Design one blade of a two-blade folding rotor that turns anticlockwise seen from above, for a 550 g drone with four rotors. The blade turns on a post 4.2 to 4.3 mm across, 7.5 mm from the rotor's axis, between two faces 3.1 mm apart; after folding 120 degrees either way it must rest against a 6 mm post on that axis. The fuselage begins 101 mm from the axis. A pair should lift 1.35 N at 5,300 rpm for as little torque as possible, since this decides flight time, and 3.8 N at 9,000 rpm. It flies outdoors and touches grass now and then; yearly need 200,000.

Low torque wants the largest disc that fits. I end the blade 87.5 mm from its pivot, which makes a 190 mm rotor and leaves 6 mm to the fuselage.

The chord peaks near 20 mm at about a third of the length and narrows to the tip. The pitch falls from 21 degrees near the root to 9 at the tip, because the outer blade moves faster through the same downwash. Camber is 5% over most of the span. The nose is round, and the trailing edge is bevelled to 0.3 mm over its last millimetre, so the plastic stays thick enough to fill up to there.

Glass-filled nylon keeps the thin blade stiff and survives grass. The blade weighs about 2.2 g, centred 43 mm from the axis. At 9,000 rpm it pulls 0.0022 x 942² x 0.043 = 84 N. The eye, 8.4 mm across and 2.9 mm thick with a 4.44 mm hole, has 11.5 mm² beside the hole, so it sees 7 MPa.

The neck is 7 mm wide, which brings its flank onto the stop post at 120 degrees. Lift is to be tested.

The model, in build123d:

```python
"""Propeller blade CCW."""

import functools
import math
from build123d import *

BLADE_PIVOT, BLADE_SWING = 7.5, 120
HUB_STOP_R = 3
BLADE_POST_D, EYE_D, EYE_T = 4.2, 8.4, 2.9
NECK_HALF = BLADE_PIVOT * math.sin(math.radians(BLADE_SWING)) - HUB_STOP_R
BLADE_ROWS = [  # x from the pivot, leading edge, trailing edge, thickness, pitch angle, camber in % of the chord, thickness at the trailing bevel
    (7, 3.3, -3.3, 2.6, 0, 0, 2), (12, 4.4, -5.2, 2.3, 11, 2, 1.1), (17, 5.8, -8.4, 2.1, 19, 4, 0.9), (23, 7, -11.2, 1.9, 21, 5, 0.85),
    (30, 7.5, -12.4, 1.7, 20, 5, 0.85), (38, 7.2, -12.1, 1.6, 17.5, 5, 0.85), (46, 6.5, -11.1, 1.5, 15.5, 5, 0.85), (54, 5.7, -9.9, 1.4, 13.5, 5, 0.85),
    (62, 4.8, -8.6, 1.3, 12, 5, 0.85), (70, 3.7, -7.5, 1.2, 11, 5, 0.85), (77, 2.5, -6.5, 1.1, 10, 5, 0.85), (83, 0.9, -5.6, 1.0, 9.5, 5, 0.85), (87.5, -1.6, -4.6, 0.9, 9, 5, 0.85),
]  # 3.8 N at 9,000 rpm, and 1.35 N in hover at 5,300
FEATHER = (1.0, 0.55)  # the trailing edge's bevel: its width, and what it takes off the thickness; the blade keeps the least wall up to there


def tan(degrees):
    return math.tan(math.radians(degrees))


def on_camber(row, share, up=0.0):
    """A point of a blade's section: a share of the chord behind the leading edge, and up from the camber line."""
    x, lead, trail, _, angle, camber, _ = row
    across, inside = lead + (trail - lead) * share, min(max(share, 0), 1)
    return Vector(x, across, across * tan(angle) + (lead - trail) * camber / 25 * inside * (1 - inside) + up)


@functools.cache
def make_ccw_blade():
    def aerofoil(row):
        """The thickness of a NACA four-digit section on a parabolic camber line."""
        _, lead, trail, thick, _, _, edge = row
        half = lambda s: (thick - edge / 3) * (1.4845 * s ** 0.5 - 0.63 * s - 1.758 * s ** 2 + 1.4215 * s ** 3 - 0.518 * s ** 4) + edge * s / 2
        steps, reach = [k / 5 for k in range(-5, 6)], 1 - FEATHER[0] / (lead - trail)
        points = [on_camber(row, reach * t * t, math.copysign(half(t * t), t)) for t in steps]
        tail = [on_camber(row, 1, way * (edge - FEATHER[1]) / 2) for way in (1, -1)]
        return Wire([Edge.make_spline(points, parameters=steps), *Wire.make_polygon([points[-1], *tail, points[0]], close=False).edges()])

    sections = [aerofoil(row) for row in BLADE_ROWS]
    with BuildPart() as blade:
        with BuildSketch(Plane.XY.offset(-EYE_T / 2)):
            Circle(EYE_D / 2)
            Rectangle(BLADE_ROWS[0][0] + 0.2, 2 * NECK_HALF, align=(Align.MIN, Align.CENTER))
            Circle(BLADE_POST_D / 2 + 0.12, mode=Mode.SUBTRACT)
        extrude(amount=EYE_T)
        add(Solid.make_loft(sections))
    return blade.part


result = make_ccw_blade()
```
